A welding robot keeps its position count with a small backup cell on a circuit board. The board sits in a compartment on the robot's base and has to come out together with the lid, so that the cell can be changed at a bench.
- Compartment, measured from its middle: opening 74 x 54 mm, 28 mm deep. Its milled rim is 85 x 77 mm outside and has M4 threads at (0, ±33).
- Board: 64 x 44 mm, 1.6 mm thick, 3.2 mm holes at (±28, ±18). It hangs below the lid on 5 mm spacers, held by M3 x 10 screws put in from the board's side.
- The turning part of the robot passes 32 mm above the rim.
- Dust and weld spatter fall on the outside. No load beyond a hand.
- Yearly need: 200.

A flat plate does both jobs, as a cover and as the board's carrier. I cut it by laser from 4 mm S235 and paint it black; sparks do not hurt it as they would a plastic lid.

The thickness comes from the board's screws. Of their 10 mm, 1.6 mm is board and 5 mm spacer, so 3.4 mm reaches into the lid. That gives nearly seven turns of M3, and the tips stay below the outer face. The four holes at (±28, ±18) are tapped right through.

At 84 x 76 mm the lid stays 0.5 mm inside the rim all round and still overlaps the opening by 5 mm at the ends and 11 mm along the sides. The corners have a 9 mm radius. Two 4.5 mm holes at (0, ±33) meet the rim's threads.

The part in CadQuery (millimetres):

```python
"""Battery lid."""

import cadquery as cq

CLEAR = {3: 3.4, 4: 4.5, 5: 5.5, 6: 6.6, 8: 9, 10: 11, 12: 13.5, 16: 18}  # ISO 273 medium hole, but 0.5 wider for M16
CELL_WELL = (86, 78)
CELL_LID_T = 4
CELL_LID_SCREWS = [(0, -33), (0, 33)]
BOARD_HOLES = [(x, y) for x in (-28, 28) for y in (-18, 18)]

t = CELL_LID_T
holes = [(CLEAR[4], CELL_LID_SCREWS), (3, BOARD_HOLES)]

piece = (
    cq.Workplane("XY")
    .box(CELL_WELL[0] - 2, CELL_WELL[1] - 2, t, centered=(True, True, False))
    .edges("|Z")
    .fillet(9)
)
for d, points in holes:
    piece = piece.cut(cq.Workplane("XY").pushPoints(points).circle(d / 2).extrude(t))

result = piece
```
